The balancer on a robot's upper arm is a closed cylinder with compression springs inside. This part is the cylinder's body, between a head that hangs on the elbow and a cap that the springs push against.

- Head and cap each enter with an external M195 × 2 thread, 20 mm long, behind a 5 mm relief. Their shoulders are 210 mm in diameter and stand 510 mm apart.
- Inside slides a spring plate of 189.4 mm diameter. The largest spring is 184 mm across.
- The springs strain this part lengthwise, between head and cap, with up to 15.4 kN, eight million times.
- Neither thread may work loose.
- The upper arm's side passes 115 mm from the cylinder's axis.
- Springs and grease stay free of coolant and chips. 1,000 a year.

Drawn tube in S355, 210 mm outside and 190 inside, already has nearly the final form. It leaves 10 mm to the upper arm and gives the spring plate 0.3 mm all round. A bore that is only drawn can be about 1 mm under size, and the plate would jam in it. The tube is therefore bought with its bore honed to 190 H9. Only the ends are turned, and the outside is painted.

Each end is opened for 32 mm and threaded M195 × 2 over the first 25 mm. A 5 mm relief lies at the bottom of each opening. The wall is thinnest there, at 7 mm, and the springs stress it with 15,400 / 4,460 mm² = 3.5 MPa. Strength therefore doesn't decide the wall. The thread and the plate's bore do.

Against loosening, two M8 holes are tapped through the wall at each end, opposite each other and 15 mm from the edge. Set screws in them press on the threads of head and cap. Metal on metal doesn't keep coolant out, so the shoulders of head and cap and the set screws are fitted with sealing compound.

Both can still be unscrewed to change a spring, but never on the robot, where the springs push on the cap with 2.7 to 15.4 kN. The balancer first comes off with the arm upright, where the springs push least. Even then they stay compressed on the balancer's rod with over 2 kN, and a press must hold them while the rod's nut comes off.

CAD program (CadQuery, mm):

```python
"""Balancer barrel."""

import cadquery as cq

BARREL_D = 210
BARREL_BORE = 190
BARREL_Z = (60, 570)
BARREL_THREAD = 195
THREAD_LENGTH = 32
RELIEF = 5
EDGE = 1
LOCK_SCREW = (8, 8)

lower, upper = BARREL_Z[0] + THREAD_LENGTH, BARREL_Z[1] - THREAD_LENGTH


def disc(diameter, start, end):
    return cq.Workplane("XY", origin=(0, 0, start)).circle(diameter / 2).extrude(end - start)


barrel = (
    disc(BARREL_D, *BARREL_Z)
    .cut(disc(BARREL_BORE, *BARREL_Z))
    .cut(disc(BARREL_THREAD, BARREL_Z[0], lower))
    .cut(disc(BARREL_THREAD, upper, BARREL_Z[1]))
)

# Chamfers at both ends and at the mouths of the bore
barrel = barrel.faces("<Z or >Z").edges().chamfer(EDGE)
barrel = barrel.edges("%CIRCLE").edges(cq.selectors.RadiusNthSelector(0)).chamfer(EDGE)

# Thread reliefs
barrel = (
    barrel
    .cut(disc(BARREL_THREAD + 1, lower - RELIEF, lower))
    .cut(disc(BARREL_THREAD + 1, upper, upper + RELIEF))
)

# Lock screws, front and back
lock_screws = (
    cq.Workplane("YZ")
    .pushPoints([(0, BARREL_Z[0] + 15), (0, BARREL_Z[1] - 15)])
    .circle(LOCK_SCREW[0] / 2)
    .extrude(BARREL_D, both=True)
)

result = barrel.cut(lock_screws)
```
